A column is needed between the head on a robot's wrist and the gripper's frame below it.

Each end stands in a split clamp with a 15.00 mm bore, 20 mm tall. The clamps' seats are 84 mm apart, and at each the column runs on into a recess 2 mm deep. The lower recess has a 10 mm hole in its floor and the upper one a 12 mm hole.

An M5 set screw with a 90° cone point meets the column 7 mm from each end, the lower at 45° round the axis and the upper at 140°. These screws fix height and angle, and the upper one is undone each time the gripper is changed.

Bending reaches 7.2 N m at the upper clamp's mouth. The whole tool has a mass limit, so keep this light. 300 a year.

The upper set screw returns to the same spot for years, so I want steel there and not aluminium. Bright S235 tube, turned to size, faced and chamfered, needs little work.

The length is 84 + 2 + 2 = 88 mm. With a 10 mm bore the tube weighs about 67 g, where a solid bar would weigh 121 g. Its section modulus is 262 mm³, so 7.2 N m gives 28 MPa at the clamp's mouth.

The outside is 14.94 mm, which leaves 0.06 mm of play in the clamps, and the hard chrome takes half of that. The 0.5 mm chamfers help it into the bores.

Each dimple is a 90° cone, 4.6 mm at the mouth and 1.3 mm deep, to match the screw's point. A 2 mm hole carries on into the bore, so the screw bears on the cone's flank and never on its own tip.

The part in CadQuery (millimetres):

```python
"""Stem."""

import math

import cadquery as cq

stem_d, stem_l, stem_play, stem_chamfer = 15, 88, 0.06, 0.5  # chrome takes half of the play
stem_bore = 10
set_z, dimple_d, dimple_hole = 5, 4.6, 2  # a set screw in each clamp's base enters a dimple in the stem, to clock and retain it
recess_h = 2
foot_turn = 45
flange_turn = -40
dimples = [(recess_h + set_z, foot_turn), (stem_l - recess_h - set_z, 180 + flange_turn)]  # height on the stem, and bearing

stem_r = (stem_d - stem_play) / 2
stem = (
    cq.Workplane("XY")
    .circle(stem_r)
    .extrude(stem_l)
    .edges("%CIRCLE")
    .chamfer(stem_chamfer)
    .faces(">Z")
    .workplane()
    .hole(stem_bore)
)

for z, angle in dimples:
    x, y = math.cos(math.radians(angle)), math.sin(math.radians(angle))
    side = cq.Plane(origin=(stem_r * x, stem_r * y, z), xDir=(0, 0, 1), normal=(x, y, 0))
    stem = (
        stem.copyWorkplane(cq.Workplane(side))
        .pushPoints([(0, 0)])
        .cskHole(dimple_hole, dimple_d, 90, depth=stem_d / 2)
    )

result = stem
```
